One shaft turns both foot rests of an ankle exerciser through 100°, at up to 5°/s. All distances are from its middle, along its axis.

- Two ball bearings, 15 x 28 x 7, fill 14 to 21 on each side. Their inner rings are 19.2 mm across.
- The worm wheel's hub, bore 15 with a 5 mm keyway, fills -12 to +14.
- A cam and a sensor rotor, bore 14, are each turned by a 4 mm dowel at ±28.5 that stands 2 mm proud.
- Each foot's hub, bore 14, turns freely on the shaft from 40 to 62. Springs push it outward with 1,230 N against a 5 x 24 mm cross pin at ±63.7, which drives the foot.
- Ends must stay within ±73.

Each foot takes up to 17 N m and 155 N, acting 135 mm out. Both feet must lie alike. Grease is present. 250 a year.

Alignment of the two feet governs the making: the keyseat and both cross-pin holes are cut in one milling set-up, after turning. The shaft is C45, 140 mm long, with its seats ground between centres.

The middle is 15.01 mm for a tight fit in the bearings. It steps down to 13.96 at ±20.5, so the foot hubs slide on and turn. A collar, 18 mm across and 2 mm wide, fills the gap from -14 to -12. It stops the bearing on one side and the wheel on the other, and stays under the inner ring's 19.2 mm.

The wheel's key is 25 mm long and sunk 3 mm. At a cross-pin hole, the weakest section in torsion, 17 N m gives about 48 MPa. Beside the bearing, 155 N on 114 mm bends the 13.96 mm end with 17.7 N m, or 66 MPa. C45 carries both easily. The holes are 4.98 and 3.98 mm, so pins and dowels press in.

The part in CadQuery (millimetres):

```python
"""Cross shaft."""

from math import radians, sin
import cadquery as cq

DOWEL_D = 4
DOWEL_L = 10
DOWEL_PRESS = 3.98
DOWEL_DEEP = 8
SEAT_IN = 14
WHEEL_HUB_FROM = -12
SHAFT_D = 15
SHAFT_L = 140
COLLAR_D = 18
KEY = 5
KEY_SUNK = 3
WHEEL_KEY_L, WHEEL_KEY_Y = 25, 1
JOURNAL_D = 14
CAM_TO = 31
CAM_T = 5
HUB_SPIGOT_L = 3
RELEASE_PIN_D = 5
RELEASE_PIN_L = 24
RELEASE_PRESS = 4.98
VEE_DEEP = 1.85
DISCS = 4
DISC_FITTED = 1.8
DISC_SHIM_T = 1
ARM_Y = 59
MAIN_BEARING = (15, 28, 7, 19.2)
SEAT_OUT = SEAT_IN + MAIN_BEARING[2]
HUB_FROM = CAM_TO + 2 * DISC_SHIM_T + DISCS * DISC_FITTED
HUB_FACE = ARM_Y - HUB_FROM
HUB_L = HUB_FACE + HUB_SPIGOT_L
RELEASE_Y = HUB_FROM + HUB_L - VEE_DEEP + RELEASE_PIN_D / 2 / sin(radians(45))
SHAFT_SEAT, SHAFT_END, SEAT_END = SHAFT_D + 0.01, JOURNAL_D - 0.04, SEAT_OUT - 0.5

release_pins = (
    cq.Workplane("YZ")
    .workplane(offset=-RELEASE_PIN_L / 2)
    .pushPoints([(0, -RELEASE_Y), (0, RELEASE_Y)])
    .circle(RELEASE_PRESS / 2)
    .extrude(RELEASE_PIN_L)
)
keyway = (
    cq.Workplane("YZ", origin=(SHAFT_D / 2 - KEY_SUNK, 0, WHEEL_KEY_Y))
    .slot2D(WHEEL_KEY_L, KEY, 90)
    .extrude(KEY)
)
cam_pin = (
    cq.Workplane("XZ", origin=(JOURNAL_D / 2 - DOWEL_DEEP, 0, 0))
    .polyline([(-0.3 * DOWEL_D, 0), (0, DOWEL_PRESS / 2), (DOWEL_L, DOWEL_PRESS / 2), (DOWEL_L, 0)])
    .close()
    .revolve(360, (0, 0), (1, 0))
)

shaft = (
    cq.Workplane("XY")
    .cylinder(SHAFT_L, SHAFT_END / 2)
    .edges("%CIRCLE")
    .chamfer(0.5)
    .union(cq.Workplane("XY").cylinder(2 * SEAT_END, SHAFT_SEAT / 2))  # k6
    .union(
        cq.Workplane("XY", origin=(0, 0, -SEAT_IN))
        .circle(COLLAR_D / 2)
        .extrude(SEAT_IN + WHEEL_HUB_FROM)
    )
    .cut(keyway)
    .cut(release_pins)
)
for end in (-1, 1):
    shaft = shaft.cut(cam_pin.translate((0, 0, end * (CAM_TO - CAM_T / 2))))

result = shaft
```
